A culture chamber needs a shelf for at least six stacks of 90 mm dishes, fixed to a flat upright acrylic panel and wiped with mild detergent; it must carry 40 N, even when this all stands along one end, in humid air up to 45 °C. Two 6 mm acrylic brackets on the same panel bear it from below, centred 120 mm either side of the middle and reaching 160 mm out. An airlock door hinged 290 mm right of the middle and 246 mm ahead of the panel reaches 144 mm from its hinge at this height, with its inner face 6.5 mm to the right of the hinge's axis when shut, and should swing at least 110° from shut, where it points straight away from the panel, before it touches the shelf; yearly need, 150.

Dishes set the size. Two rows of 90 mm need 180 mm, so the shelf is 188 mm deep, and 420 mm of width takes four in a row: eight stacks.

The door sets the limit on depth. At 110° its free edge is about 203 mm from the panel. A front edge at 188 mm lets it reach about 116°, where it comes to rest on the shelf.

I use 6 mm acrylic, which cements to the panel and brackets and wipes clean. The ends overhang the brackets by 87 mm. With 40 N along an end, the stress is 40 x 87 / (188 x 6² / 6) = 3.1 MPa, low enough for acrylic under a lasting load.

The outline is routed in one pass, and the two front corners are rounded to 5 mm for the user's sleeves.

The part in OpenSCAD (millimetres):

```openscad
// Shelf. The panel's face is at y = DUCT_Y, the middle at x = 0 and the underside at z = 0.

$fn = 96;

THIN = 6;
DUCT_Y = 500;
SHELF_HALF = 210;
SHELF_Y = 312;
SHELF_R = 5;

module shelf() {
    linear_extrude(THIN)
        hull() {
            // rounded front corners
            for (x = [-1, 1])
                translate([x * (SHELF_HALF - SHELF_R), SHELF_Y + SHELF_R])
                    circle(SHELF_R);

            // square back, against the panel
            translate([-SHELF_HALF, SHELF_Y + SHELF_R])
                square([2 * SHELF_HALF, DUCT_Y - SHELF_Y - SHELF_R]);
        }
}

shelf();
```
